We need the forearm of a six-axis robot arm, 800 a year, for dry shops. Datum is the centre of the wrist pivot: x runs back along the forearm, y along the pivot, z up.

At x = 169 it bolts to a reducer's 80 mm output flange, eight M3 on a 74 circle, with a 14 mm cable bundle through the middle, in a tube whose 33 mm collar is pressed 4 mm deep into the forearm. The wrist is 60 wide and 44.5 in radius. It swings ±120°, and its 56 mm round nose reaches 72 out.

The pivot's reducer seats at y = 30.5 (44 pilot, eight M3 on 52). A 40 × 52 × 7 bearing sits opposite.

Two 40 mm square motors lie across the forearm: one 98 long at x 130, z 11, flange at y = 35; one 74 long at x 79, z −4, flange at y = −35. Each drives a shaft on the pivot's line by a belt outside its flange. Each hangs on a 4 mm plate, screwed to the outside of its wall by two M3, 25 mm above and below the motor's axis. The 6 mm belts run 40.5 to 46.5 mm from the middle, under a cover on each side with four M3.

A 56 × 69 valve plate closes the top from x = 66, at z = 46. Payload is 7 kg, 80 mm ahead of the pivot.

The payload bends the rear seat with only 68.7 N × 0.249 m = 17 N m, so the shape follows the motors, belts and bearings. At 800 a year I sand-cast it in A356 round one core and mill the seats.

The slot is 61 wide, 0.5 mm clear of the wrist on each side. Its rear end leans back toward top and bottom; left straight at x = 52, it would be hit by the nose at 120°.

The cheeks are 10.5 thick. A tray 6 deep in each takes the motor's plate and leaves a 4.5 mm floor beside the wrist. The belt runs over the plate, with only its inner 0.5 mm below the cheek's rim and the rest under the cover. Both side walls have windows, because each motor is fixed to one wall and reaches through the other. Roof and floor are about 5 to 6.5 mm.

The bearing's 52 bore is larger than the reducer's 44, so both can be bored from one side and stay in line. The bearing's outer ring is left free to slide, since the reducer already places the wrist.

The model, in FreeCAD:

```python
"""Forearm fork."""

import math

import FreeCAD as App
import Part
from FreeCAD import Vector

PITCH = {2: 0.4, 2.5: 0.45, 3: 0.5, 4: 0.7, 5: 0.8, 6: 1, 8: 1.25, 12: 1, 14: 1}
CLEAR = {2: 2.4, 2.5: 2.9, 3: 3.4, 4: 4.5, 5: 5.5, 6: 6.6, 8: 9}
TAP_DRILL = {2: 1.6, 3: 2.5, 4: 3.3, 5: 4.2, 6: 5, 8: 6.8, 14: 13}
DOWELS, PIN_PRESS = {3: (8, 4.5), 4: (10, 6.5), 5: (10, 5)}, 0.03  # a locating pin's length, and how deep it sits; a pressed pin's hole is reamed under size
DRILL_POINT, JIG_POINT = 140, 118
DRAFT = math.tan(math.radians(1.5))
LEAD_IN = 0.5
PILOT_PLAY = 0.02


def polar(r, angle, centre=(0, 0)):
    return centre[0] + r * math.cos(math.radians(angle)), centre[1] + r * math.sin(math.radians(angle))


def ring(circle, count, start=None):
    """Evenly spaced places on a bolt circle; the first lies half a pitch off the x axis."""
    start = 180 / count if start is None else start
    return [polar(circle / 2, start + 360 * k / count) for k in range(count)]


def corners(x, y, centre=(0, 0)):
    return [(centre[0] + i * x, centre[1] + j * y) for i, j in ((1, 1), (-1, 1), (-1, -1), (1, -1))]


def side(y, x=0, z=0):
    """A plane across the arm at y that faces -y; its own x and y are the link's x and z."""
    return App.Placement(Vector(x, y, z), App.Rotation(Vector(1, 0, 0), 90))


def front(x):
    """A plane at x that faces the tool; its own x is the link's y."""
    return App.Placement(Vector(x, 0, 0), App.Rotation(Vector(0, 1, 0), Vector(0, 0, -1), Vector(-1, 0, 0), "ZXY"))


def level(z):
    return App.Placement(Vector(0, 0, z), App.Rotation())


def offset(plane, distance):
    """The plane, moved along its normal."""
    return plane * level(distance)


ACROSS = App.Placement(Vector(0, 0, 0), App.Rotation(Vector(0, 1, 0), Vector(0, 0, 1), Vector(1, 0, 0), "ZXY"))  # its own x and y are the link's y and z

UNIT_17 = {"flange": 80, "bore": 19, "ring_h": 15, "height": 38, "outer": 74, "thread": 3, "screws": 8}
FLANGE_PILOT = 4
TUBE_COLLAR = 14
TUBE_COLLAR_H = 4
FLANGE_SCREW_LENGTH = 30
INDEX_D, INDEX_DEPTH = 3, 4  # a pair of index holes stands in line across each joint at its zero; a two-pin gauge bridges them for mastering
STAGE_J5 = {"pitch": 3, "small": 25, "large": 25, "length": 336}
STAGE_J6 = {"pitch": 3, "small": 25, "large": 25, "length": 234}


def pitch_radius(stage, teeth):
    return teeth * stage["pitch"] / (2 * math.pi)


def centres(stage):
    """The distance between the pulleys that takes up the belt."""
    big, small = pitch_radius(stage, stage["large"]), pitch_radius(stage, stage["small"])
    free = stage["length"] - math.pi * (big + small)
    return (free + math.sqrt(free ** 2 - 8 * (big - small) ** 2)) / 4


SMALL_PLATE_SCREW = 25
FORK_REAR = 173
J4_OUTPUT = front(FORK_REAR - FLANGE_PILOT)  # in the fork
CHEEK_R, FORK_H, FORK_W, SLOT, SLOT_END = 45, 96, 82, 61, 52
FORK_COLLAR, TRAY_Y, TRAY_RIM = 165, 35, 5
CHEEK_SCREWS = [(50, 38), (50, -38), (156, 40), (156, -40)]
EYE_SCREWS, FORK_MARK = [(161, -22), (161, 15)], (157, 10)  # beside the J4 seam; the first stands on a boss
J5_MOTOR, J6_MOTOR = polar(centres(STAGE_J5), 5), polar(centres(STAGE_J6), -3)
PORTS = (66, 122, 34.5)  # the port plate: front, rear, half width
PORT_SEAT = 46
PORT_UNDER = 36
PORT_SCREWS = corners(23.5, 30.5, (94, 0))


def bend(start, end, centre):
    """The shorter arc from start to end about centre."""
    middle = centre + (start + end - centre * 2).normalize() * (start - centre).Length
    return Part.Arc(start, middle, end).toShape()


def outline(points, radii=0):
    """A polygon with rounded corners."""
    radii = radii if isinstance(radii, (list, tuple)) else [radii] * len(points)
    points = [Vector(x, y, 0) for x, y in points]
    turns = []
    for k, (point, r) in enumerate(zip(points, radii)):
        if not r:
            turns.append((point, point, None))
            continue
        back = (points[k - 1] - point).normalize()
        ahead = (points[(k + 1) % len(points)] - point).normalize()
        half = back.getAngle(ahead) / 2
        reach = r / math.tan(half)
        centre = point + (back + ahead).normalize() * (r / math.sin(half))
        turns.append((point + back * reach, point + ahead * reach, centre))
    edges = []
    for k, (start, end, centre) in enumerate(turns):
        edges.append(Part.LineSegment(turns[k - 1][1], start).toShape())
        if centre is not None:
            edges.append(bend(start, end, centre))
    return Part.Face(Part.Wire(edges))


def rounded(x0, x1, y0, y1, r):
    return outline([(x0, y0), (x1, y0), (x1, y1), (x0, y1)], r)


def prism(plane, face, z0, z1):
    solid = face.translated(Vector(0, 0, z0)).extrude(Vector(0, 0, z1 - z0))
    return solid.transformed(plane.toMatrix())


def turned(points):
    """A profile of (r, z) points, revolved about z."""
    points = [Vector(r, 0, z) for r, z in points]
    face = Part.Face(Part.makePolygon(points + points[:1]))
    return face.revolve(Vector(0, 0, 0), Vector(0, 0, 1), 360)


def facing(seat, way, spot=(0, 0)):
    """The seat's plane at a spot, turned over if way is negative."""
    return seat * App.Placement(Vector(spot[0], spot[1], 0), App.Rotation(Vector(1, 0, 0), 0 if way > 0 else 180))


def drilled_depth(d, depth, kind):
    """How deep the drill's full diameter goes."""
    return depth + {"tap": 3 * PITCH.get(d, 0), "ream": 1.5}.get(kind, 0)


def drill_size(d, kind):
    if kind == "tap":
        return TAP_DRILL[d]
    return round(d - 0.2, 1) if kind in ("ream", "pin") else d


def holes(seat, spots, d, depth, kind="drill", way=1):
    """Tools for equal holes; kind: drill, tap, ream, flat, or pin, which a jig reams to its floor."""
    r, core, deep = d / 2, drill_size(d, kind) / 2, drilled_depth(d, depth, kind)
    point = 0 if kind == "flat" else core / math.tan(math.radians((JIG_POINT if kind == "pin" else DRILL_POINT) / 2))
    steps = [(core, -deep), (core, -depth)] if deep > depth else []
    hole = turned([(0, -deep - point), *steps, (r, -depth), (r, 1), (0, 1)])
    return [hole.transformed(facing(seat, way, spot).toMatrix()) for spot in spots]


def bore(seat, d, depth, way=1):
    """The seat is its mouth, which has a lead-in."""
    r = d / 2
    tool = turned([(0, -depth), (r, -depth), (r, -LEAD_IN), (r + LEAD_IN, 0), (0, 0)])
    return [tool.transformed(facing(seat, way).toMatrix())]


def flat(seat, shape, height, way=1):
    """The seat is its floor."""
    return [prism(seat, shape, 0, way * height)]


def pin_seat(seat, at, d, way=1, depth=None):
    return holes(seat, [at], d - PIN_PRESS, depth or DOWELS[d][1], "ream", way)


def output_seat(output, unit):
    """What the driven link has for a hollow unit: pilot, dowel, a tight seat for the cable tube's collar, and tapped holes."""
    return {"flange pilot": bore(offset(output, -FLANGE_PILOT), unit["flange"] + PILOT_PLAY, FLANGE_PILOT, -1),
            "flange dowel": pin_seat(output, (unit["outer"] / 2, 0), unit["thread"], -1),
            "collar": bore(output, unit["bore"] + TUBE_COLLAR, TUBE_COLLAR_H, -1),
            "way": holes(offset(output, TUBE_COLLAR_H), [(0, 0)], unit["bore"] + 8, 13, "flat", -1),
            "flange screws": holes(output, ring(unit["outer"], unit["screws"]), unit["thread"], FLANGE_SCREW_LENGTH - unit["height"] + unit["ring_h"] + 1.5, "tap", -1)}


def index_hole(seat, r, angle, z):
    """A radial hole in a link's skin, r from the joint's axis, which is the seat's z."""
    outward = App.Rotation(Vector(0, 0, 1), Vector(*polar(1, angle), 0))
    return holes(seat * App.Placement(Vector(*polar(r, angle), z), outward), [(0, 0)], INDEX_D, INDEX_DEPTH, "pin")


def fork_points(less=0, rear=FORK_COLLAR + 1):
    """The ends of the forearm's straight sides, from the nose's lower end to its upper end."""
    r, high = CHEEK_R - less, FORK_H / 2 - less
    slope = math.degrees(math.atan2(FORK_H / 2 - CHEEK_R, FORK_COLLAR))
    return [Vector(*polar(r, 270 - slope), 0), Vector(rear - less, -high, 0),
            Vector(rear - less, high, 0), Vector(*polar(r, 90 + slope), 0)]


def fork_outline():
    """The forearm from the side: round about J5, and a little higher at the rear."""
    points = fork_points()
    nose = Part.Arc(points[3], Vector(-CHEEK_R, 0, 0), points[0]).toShape()
    return Part.Face(Part.Wire([nose] + Part.makePolygon(points).Edges))


def fork_skin():
    stock = FORK_W / 2 + 1.5
    skin = prism(side(0), fork_outline(), -50, 50)
    skin = skin.common(prism(ACROSS, outline([(stock, 50), (stock + 1.2, 0), (stock, -50), (-stock, -50), (-stock - 1.2, 0), (-stock, 50)]), -60, 200))
    high = FORK_H / 2 + 0.4
    collar = prism(ACROSS, outline([(49.2, high), (50.4, 0), (49.2, -high), (-49.2, -high), (-50.4, 0), (-49.2, high)], [10, 0, 10] * 2), FORK_COLLAR - 2, FORK_REAR + 4)
    skin = skin.fuse(collar).removeSplitter()
    boss = Part.makeCone(5.6, 5, 4.5, Vector(*EYE_SCREWS[0], FORK_H / 2 - 3))
    skin = skin.fuse(boss).removeSplitter()
    gap = SLOT / 2 - 2.5
    sections = []
    for z, end in ((-52, SLOT_END + 12), (-24, SLOT_END - 1.6), (0, SLOT_END - 2.3), (24, SLOT_END - 1.6), (52, SLOT_END + 12)):
        half = gap + abs(z) * DRAFT
        sections.append(rounded(-70, end, -half, half, 8).OuterWire.translated(Vector(0, 0, z)))
    return skin.cut(Part.makeLoft(sections, True, True))


def windows(flange_side, tail_side, y0, y1):
    """In one side wall: a close window under one motor's plate, and a taller one for the other's encoder and leads."""
    shapes = [rounded(x - 22, x + 22, z - below, z + 21.5, 3) for (x, z), below in ((flange_side, 21.5), (tail_side, 32))]
    shapes.append(rounded(98, 110, -8, 14, 0))
    return [prism(side(0), shape, y0, y1) for shape in shapes]


def fork_room():
    """The room of the wrist motors and valves, with its windows in both side walls."""
    wall, inner = FORK_H / 2 - 6.5, 27
    room = prism(side(0), outline([(SLOT_END + 4.5, 25), (SLOT_END + 4.5, -25), (SLOT_END + 12.5, -wall), (160, -wall), (160, wall), (SLOT_END + 12.5, wall)], 4), -inner, inner)
    return room.multiFuse(windows(J6_MOTOR, J5_MOTOR, inner, 70) + windows(J5_MOTOR, J6_MOTOR, -70, -inner)).removeSplitter()


def tray(island=0):
    """The hollow in a cheek for its motor's plate; the belt runs over it."""
    post, r = 5.5, 4.5
    points = fork_points(TRAY_RIM, FORK_COLLAR + 0.5)
    bottom, rear, top = zip(points, points[1:])

    def blend(at, wall, way):
        """The centre of the round between a screw's post and a wall, and where it meets the wall."""
        along = (wall[1] - wall[0]).normalize()
        inward = Vector(-along.y, along.x, 0)
        rise = r - (at - wall[0]).dot(inward)
        centre = at + inward * rise + along * (way * math.sqrt((post + r) ** 2 - rise ** 2))
        return centre, centre - inward * r

    edges, last = [], points[0]
    for screw, before, after in ((1, bottom, bottom), (3, bottom, rear), (2, rear, top), (0, top, top)):
        at = Vector(*CHEEK_SCREWS[screw], 0)
        c0, start = blend(at, before, -1)
        c1, end = blend(at, after, 1)
        p0, p1 = (at + (c - at) * (post / (post + r)) for c in (c0, c1))
        edges += [Part.LineSegment(last, start).toShape(), bend(start, p0, c0), bend(p0, p1, at), bend(p1, end, c1)]
        last = end
    edges.append(Part.LineSegment(last, points[3]).toShape())
    edges.append(Part.Arc(points[3], Vector(TRAY_RIM - CHEEK_R, 0, 0), points[0]).toShape())
    face = Part.Face(Part.Wire(edges))
    if island:
        face = face.cut(Part.Face(Part.Wire(Part.makeCircle(island)))).Faces[0]
    return face


J5_INNER = 52
J5_DOWEL_ANGLE = 22.5
J5_BORE = 44
J5_SCREWS, J5_DOWEL = ring(J5_INNER, 8, 0), polar(J5_INNER / 2, J5_DOWEL_ANGLE)
TRUNNION_BEARING = (40, 52, 7)
BEARING_BOSS = SLOT / 2 + TRUNNION_BEARING[2] + 0.5
FORK_CUTS = {
    "rear": flat(front(FORK_REAR), rounded(-56, 56, -56, 56, 0), 8, -1),
    **output_seat(J4_OUTPUT, UNIT_17),
    "slot": flat(level(-50), rounded(-70, SLOT_END, -SLOT / 2, SLOT / 2, 8.5), 100),
    "port seat": flat(level(PORT_SEAT), rounded(PORTS[0] - 0.5, PORTS[1] + 0.5, -PORTS[2] - 0.5, PORTS[2] + 0.5, 4.5), 5),
    "port window": flat(level(PORT_UNDER), rounded(PORTS[0] + 1, PORTS[1] - 3, -26.5, 26.5, 4.5), 12),
    "port screws": holes(level(PORT_SEAT), PORT_SCREWS, 3, 6, "tap"),
    "eye screw": holes(level(FORK_H / 2 + 1.5), EYE_SCREWS[:1], 3, 5, "tap"), "tie screw": holes(level(FORK_H / 2), EYE_SCREWS[1:], 3, 3.5, "tap"),
    "mark": holes(level(FORK_H / 2), [FORK_MARK], 2, 1.5),
    "J4 index": index_hole(front(FORK_REAR), 50.4, 0, 4), "J5 index": index_hole(side(0), CHEEK_R, -90, 33.5),
    "J6 side": flat(side(-FORK_W / 2), rounded(-60, FORK_COLLAR, -60, 60, 0), 12),
    "J6 tray top": flat(side(-BEARING_BOSS), tray(), 4), "J6 tray": flat(side(-TRAY_Y), tray(30), 4),
    "bearing": bore(side(-BEARING_BOSS), TRUNNION_BEARING[1] + PILOT_PLAY, 12),  # H7: the outer ring floats, since the J5 unit's bearing places the wrist
    "J6 cover screws": holes(side(-FORK_W / 2), CHEEK_SCREWS, 3, 7, "tap"),
    "J6 plate screws": holes(side(-TRAY_Y, *J6_MOTOR), [(0, SMALL_PLATE_SCREW), (0, -SMALL_PLATE_SCREW)], 3, 9.5, "tap"),
    "J5 side": flat(side(FORK_W / 2), rounded(-60, FORK_COLLAR, -60, 60, 0), 12, -1),
    "J5 tray": flat(side(TRAY_Y), tray(), 8, -1),
    "J5 bore": bore(side(TRAY_Y), J5_BORE + PILOT_PLAY, 9, -1),
    "J5 screws": holes(side(TRAY_Y), J5_SCREWS, CLEAR[3], 8, "drill", -1),
    "J5 dowel": pin_seat(side(TRAY_Y), J5_DOWEL, 3, -1, depth=8),
    "J5 cover screws": holes(side(FORK_W / 2), CHEEK_SCREWS, 3, 7, "tap", -1),
    "J5 plate screws": holes(side(TRAY_Y, *J5_MOTOR), [(0, SMALL_PLATE_SCREW), (0, -SMALL_PLATE_SCREW)], 3, 9.5, "tap", -1)}

fork = fork_skin().cut(fork_room())
for tools in FORK_CUTS.values():
    for tool in tools:
        fork = fork.cut(tool)

result = fork.removeSplitter()
Part.show(result)
```
